- Permanent pivot of a plier-type hand punch, whose two levers cross in a slotted housing.
- Measured from the housing's near side: cheek 0 to 2.5 mm, moving tongue to 6.0 mm, far cheek to 8.5 mm.
- The bore is 4 mm to a depth of 6.7 mm, ends in a 118° drill point, and goes on at 3 mm.
- Both mouths are countersunk at 90°: 5 mm across on the near side, 4.2 mm on the far side.
- Nothing may stand proud of either side, and the tongue must stay free to turn.
- Load: 860 N across the pin, shared by the two cheeks, when the user squeezes hard.
- Sweat and damp leather; oiled at assembly.
- Quantity: 4,000 a year.

A pin that is never removed can be a rivet, which needs no thread and finishes flush. The danger is that riveting pulls the cheeks together and nips the tongue. So the pin has a conical shoulder that seats on the drill point in the far cheek, and the riveting force is held between that shoulder and the tail's head, outside the tongue.

I turn it from 304 stainless, which is ductile enough to fill the countersink and resists rust. The main diameter is 3.97 mm, for 0.03 mm of running clearance. The tail is 2.95 mm, to enter its 3 mm hole easily. The shape shown is the riveted one, 8.5 mm long with both heads flush.

Both shear planes fall on the full diameter: 860 N over 2 × 12.4 mm² is 35 MPa, low even for soft steel.

The model, in CadQuery:

```python
"""Pivot pin. From its turned head up to its riveted tail."""

from math import radians, tan
import cadquery as cq

WIDTH = 8.5                    # over the box and the jaws
PIVOT_HOLE, PIVOT_HEAD, PIVOT_DEPTH, TAIL_HOLE, TAIL_HEAD = 4, 5, 6.7, 3, 4.2
PIVOT_D, TAIL_D = PIVOT_HOLE - 0.03, TAIL_HOLE - 0.05
DRILL_POINT = tan(radians(31))   # height of a drill's cone for each mm of radius
PIVOT_SEAT = [(d / 2, PIVOT_DEPTH + (PIVOT_HOLE - d) / 2 * DRILL_POINT) for d in (PIVOT_D, TAIL_D)]

r, tail = PIVOT_D / 2, TAIL_D / 2
result = (
    cq.Workplane("XZ")
    .polyline([(0, 0), (PIVOT_HEAD / 2, 0), (r, PIVOT_HEAD / 2 - r), *PIVOT_SEAT,
               (tail, WIDTH - TAIL_HEAD / 2 + tail), (TAIL_HEAD / 2, WIDTH), (0, WIDTH)])
    .close()
    .revolve(360, (0, 0, 0), (0, 1, 0))
)
```
